Two of these pieces, exactly alike, make the silver elbow block of a toy robot's arm; with two arms that is 400,000 pieces a year. The forearm's two cheeks clasp the block and turn about a front-to-back axis, our datum. They bear on its ends at 8.5 mm radius, 24 mm apart, one through a 15 × 2 mm O-ring that gives 0.15 N m of friction. An 8.7 mm pivot passes through, and each cheek has two opposite keys, 30° wide and 6.9 mm in radius, that reach to 9 mm from the middle. They stand on the upper arm's line at mid-bend, and must stop the bend after 60°. Above, the block enters a 22.2 mm square opening in the upper arm, whose front and rear slots lie 22.8 to 25.2 mm from the axis, are 20.2 mm wide and start 11.15 mm from the middle. The cheeks are 35.8 mm across.

Since both pieces must be alike, I part the block through its axis and give each half one 2.3 mm peg and one 2.4 mm hole, mirrored about the middle. Turned over, a second copy fits the first, and the two are cemented. One mould then makes all 400,000, in ABS sprayed silver.

The drum is 33.6 mm across, just inside the cheeks. Its ends lean by a 4° cone, which lets the half leave the mould, and they are 3 mm thick where the keys bear. The bore is 9 mm, with two 90° sectors of 7.2 mm radius: 90 less the key's 30 leaves the 60° of travel. Five grooves, 2 mm deep, give the ribbed look, with 1.3 mm of wall beneath them.

A hollow neck, 22 mm square with 1.8 mm walls, rises to a 2.2 mm plate that reaches 14.3 mm to front and rear. The arm's slots trap it, so it needs no screw.

CAD program (CadQuery, mm):

```python
"""Elbow drum. Its square neck ends in a tenon that is trapped in the upper arm."""

import math
import cadquery as cq

WALL = 1.8
DRAFT = 0.8
GAP = 0.1  # a side, between pieces that sit still
PLAY = 0.15  # a side, between pieces that move
PEG = 3  # pegs have GAP of play on diameter, and are cemented
UPPER_ARM = 59
BEND_RANGE = (0, 60)
ELBOW_DRUM = 16.8
DRUM_HALF = 12
DRUM_GROOVES, GROOVE_PITCH, GROOVE_DEEP = 5, 4, 2
DRUM_CONE, DRUM_END = 4, 3  # a drum's ends: their cone in degrees, and their thickness, on which the stop keys bear
PIVOT_R, KEY_R, KEY_HALF = 4.35, 6.9, 15
ELBOW_NECK = 11
ELBOW_TENON = (-36.1, 10, 14.3, 2.2)


def tan(degrees):
    return math.tan(math.radians(degrees))


def polar(r, degrees):
    return r * math.cos(math.radians(degrees)), r * math.sin(math.radians(degrees))


def bar(x0, x1, half_width, height, draft):
    """A rib or pocket with these sizes at z = 0, that narrows upward."""
    return (
        cq.Workplane("XY")
        .moveTo((x0 + x1) / 2, 0)
        .rect(x1 - x0, 2 * half_width)
        .extrude(height, taper=draft)
    )


def turned(side):
    """Half a turn about Y, above z = 0, of a profile of (radius, along) points."""
    return cq.Workplane("XY").polyline([(-r, a) for r, a in side]).close().revolve(180, (0, 0), (0, 1))


def drum_face(r):
    """How far a drum's conical end stands from its middle, at a radius."""
    return DRUM_HALF - (r - 9) * tan(DRUM_CONE)


def drum(radius):
    """Half of a ribbed drum, and the room in it."""
    side = [(0, drum_face(0)), (radius - 0.6, drum_face(radius - 0.6)), (radius, drum_face(radius) - 0.7)]
    grooves = []
    for k in range(DRUM_GROOVES):
        at = GROOVE_PITCH * (DRUM_GROOVES // 2 - k)
        grooves += [(radius, at + 1.2), (radius - GROOVE_DEEP, at + 0.7), (radius - GROOVE_DEEP, at - 0.7), (radius, at - 1.2)]
    inner = radius - GROOVE_DEEP - 1.3
    room = [(0, drum_face(0) - DRUM_END), (inner, drum_face(inner) - DRUM_END)]
    return turned(side + grooves + [(r, -a) for r, a in side[::-1]]), turned(room + [(r, -a) for r, a in room[::-1]])


def keyhole(travel):
    """The bore in a drum's ends, along Y, with the two sectors in which the cheeks' keys travel; their ends are the stops."""
    bore, key, stop = PIVOT_R + PLAY, KEY_R + 0.3, travel / 2 + KEY_HALF
    return (
        cq.Workplane("XZ")
        .moveTo(*polar(key, -stop))
        .threePointArc(polar(key, 0), polar(key, stop))
        .lineTo(*polar(bore, stop))
        .threePointArc(polar(bore, 90), polar(bore, 180 - stop))
        .lineTo(*polar(key, 180 - stop))
        .threePointArc(polar(key, 180), polar(key, 180 + stop))
        .lineTo(*polar(bore, 180 + stop))
        .threePointArc(polar(bore, 270), polar(bore, -stop))
        .close()
        .extrude(20, both=True)
    )


def arm_drum(radius, travel, neck, neck_room):
    """Half of an arm's drum: its axis is Y, its neck points to -X. Two of the same, turned about X, are cemented together."""
    skin, room = drum(radius)
    x, y, peg = radius - GROOVE_DEEP - 3.4, 4.6, PEG - 0.6
    hollow = room.union(neck_room)
    boss = (peg + 2.4) / 2
    for s in (1, -1):
        hollow = hollow.cut(cq.Solid.makeCone(boss, boss + radius * tan(DRAFT), radius, cq.Vector(x, s * y, 0)))
    return (
        skin.union(neck)
        .cut(hollow)
        .union(cq.Workplane("XY", origin=(x, y, -2.8)).circle((peg - GAP) / 2).extrude(2.8))
        .cut(keyhole(travel))
        .cut(cq.Workplane("XY", origin=(x, -y, 0)).circle(peg / 2).extrude(5))
    )


foot, half, reach, thick = ELBOW_TENON
start = -UPPER_ARM - foot
neck = bar(start - thick + 0.2, -9, ELBOW_NECK, ELBOW_NECK, 1).union(bar(start - thick, start, reach, half, 0.55))
room = bar(start - 4, -8, ELBOW_NECK - WALL, ELBOW_NECK - WALL, 1)

result = arm_drum(ELBOW_DRUM, BEND_RANGE[1] - BEND_RANGE[0], neck, room)
```
